Where a 1.8 mm fibre cord leaves its plug, a sideways pull must not kink it, and a technician must be able to draw the protecting part back along the cord by hand. Taking the rear face of the plug's clip as datum, the part may start 0.1 mm behind it and must hold on a 3.6 mm spigot that ends at 2.8 mm and carries a 4.2 mm ring at 1.6 mm. It then has to clear a hexagonal crimp 3.75 mm over corners to 7.5 mm, a covered neck that swells to 3.3 mm at 12 mm, and a 2.5 mm shrink tube that runs on to 42.5 mm. A second plug sits 6.25 mm alongside, the plastic must be V-0, and a million are needed a year.

Bending should grow gradually from plug to cord, so the boot is a soft sleeve of V-0 grade TPE, 26.4 mm long. It is 5.1 mm across, which leaves 1.15 mm to its neighbour, and tapers to 4.1 mm at the tail.

The front copies the spigot and its ring. Both flanks of the groove slope, so the boot snaps on, can be pulled back by hand, and strips off its moulding core. The bore is 3.8 mm over the crimp, then narrows to 3 mm and finally 2.7 mm, close round the shrink tube but free to slide on it.

Four rows of 0.5 mm slots weaken the rear half. Each row is a pair of cuts that leaves two bridges within a 1.2 mm web, and each pair is turned 90° from the last, so the boot bends in every direction. Flat-sided slots open to the two mould halves, so no slides are needed.

CAD program (OpenSCAD, mm):

```openscad
// Boot. x runs back along the plug's axis from its nose; the clip's rear face, the brief's datum, is at x = 19.5.

$fn = 96;
eps = 0.01;

EDGE_R = 0.3;

SPIGOT_D = 3.6;
SPIGOT_END = 22.3;
BEAD_D = 4.2;
BEAD_X = 21.1;
BEAD_L = 1;

BOOT_X = 19.6;
BOOT_TAPER_X = 31;
BOOT_END = 46;
BOOT_D = 5.1;
BOOT_END_D = 4.1;

SLOTS = [36, 40.4];
SLOT_STEP = 1.6;
SLOT_W = 0.5;
SLOT_WEB = 1.2;

BOOT_BORE = 3.8;
BOOT_NECK_X = 33;
BOOT_NECK_D = 3;
BOOT_MOUTH = 2.7;

// A round solid on the plug's axis, through [x, diameter] stations.
module turned(stations) {
    rotate([0, 90, 0])
        rotate_extrude()
            polygon(concat(
                [[0, stations[0][0]]],
                [for (s = stations) [s[1] / 2, s[0]]],
                [[0, stations[len(stations) - 1][0]]]
            ));
}

// The tapered outside, with its rear edge rounded.
module boot_body() {
    slope = (BOOT_D - BOOT_END_D) / 2 / (BOOT_END - BOOT_TAPER_X);
    taper = atan(slope);
    arc_x = BOOT_END - EDGE_R;
    arc_r = BOOT_END_D / 2 + EDGE_R * slope - EDGE_R / cos(taper);
    steps = 24;

    turned(concat(
        [[BOOT_X, BOOT_D], [BOOT_TAPER_X, BOOT_D]],
        [for (i = [0 : steps])
            let (a = (90 - taper) * (1 - i / steps))
            [arc_x + EDGE_R * cos(a), 2 * (arc_r + EDGE_R * sin(a))]]
    ));
}

// Grips the spigot and its bead, clears the crimp, and narrows round the shrink tube.
module boot_room() {
    turned([
        [BOOT_X - eps, SPIGOT_D],
        // The ring on the rear body that holds the boot; both flanks slope, so that the boot strips off its core.
        [BEAD_X - (BEAD_D - SPIGOT_D) / 2, SPIGOT_D],
        [BEAD_X, BEAD_D],
        [BEAD_X + BEAD_L, SPIGOT_D],
        [SPIGOT_END, SPIGOT_D],
        [SPIGOT_END, BOOT_BORE],
        [BOOT_TAPER_X, BOOT_BORE],
        [BOOT_NECK_X, BOOT_NECK_D],
        [BOOT_END, BOOT_MOUTH],
        [BOOT_END + eps, BOOT_MOUTH]
    ]);
}

off = (BOOT_D + SLOT_WEB) / 2;

module boot() {
    difference() {
        boot_body();
        boot_room();
        for (x = SLOTS)  // pairs of slots, each a quarter turn from the last
            for (p = [[x, 0, off], [x, 0, -off], [x + SLOT_STEP, off, 0], [x + SLOT_STEP, -off, 0]])
                translate(p)
                    cube([SLOT_W, BOOT_D, BOOT_D], center = true);
    }
}

boot();
```
